The overhead guard of a forklift stands on two posts, one at each side of the body. Each post needs a seat that lets the guard be unbolted.

Taking the post's axis as datum:
- The body's side wall is 40 mm outboard and a cross wall 98 mm ahead; both are steel and can be welded to.
- The post's foot is 12 mm thick and reaches 62 mm inboard and 85 mm fore and aft. Its four M12 screws sit 42 mm inboard and 11 mm outboard, each 65 mm fore and aft.
- A cable of up to 12 mm runs down inside the post and on into the body.
- The guard weighs about 140 kg in all, and its weight hangs some 350 mm behind the posts. It must also survive falling-object tests.
- There is no access for nuts from below.
- 120 a year, left and right together.

With no reach from below, the threads must be in the seat itself. A 20 mm plate gives an M12 x 30 screw 18 mm of thread under the 12 mm foot, one and a half diameters.

Half the guard's weight at 350 mm makes about 240 N m. Over screws 130 mm apart that is 1.8 kN for a pair, which leaves a large reserve for the falling-object test.

The plate is 107 x 198 mm. It runs right to the side wall and the cross wall, so it is welded along two edges, and it reaches 5 mm past the foot on the inboard side. A 30 mm hole on the post's axis passes the cable.

S355 is laser-cut flat, then tapped right through. Because nothing is countersunk or one-sided, the same plate turned over serves the other side of the truck.

The model, in CadQuery:

```python
"""Post shelf."""

import cadquery as cq

BODY_X = 535
SHELL_T = 8
INSIDE_X = BODY_X - SHELL_T
FRONT_WALL_Y = -62
SHELF_X = 420
SHELF_Y = -260
GUARD_X = 487
GUARD_Y = -160
GUARD_BOLTS = [(x, GUARD_Y + y) for x in (445, 498) for y in (-65, 65)]


def about(centre, points):
    return [(centre[0] + a, centre[1] + b) for a, b in points]


shelf = (
    cq.Workplane("XY")
    .moveTo((SHELF_X + INSIDE_X) / 2 - GUARD_X, (SHELF_Y + FRONT_WALL_Y) / 2 - GUARD_Y)
    .rect(INSIDE_X - SHELF_X, FRONT_WALL_Y - SHELF_Y)
    .pushPoints(about((-GUARD_X, -GUARD_Y), GUARD_BOLTS))
    .circle(12 / 2)
    .pushPoints([(0, 0)])
    .circle(30 / 2)
    .extrude(20)
)

result = shelf
```
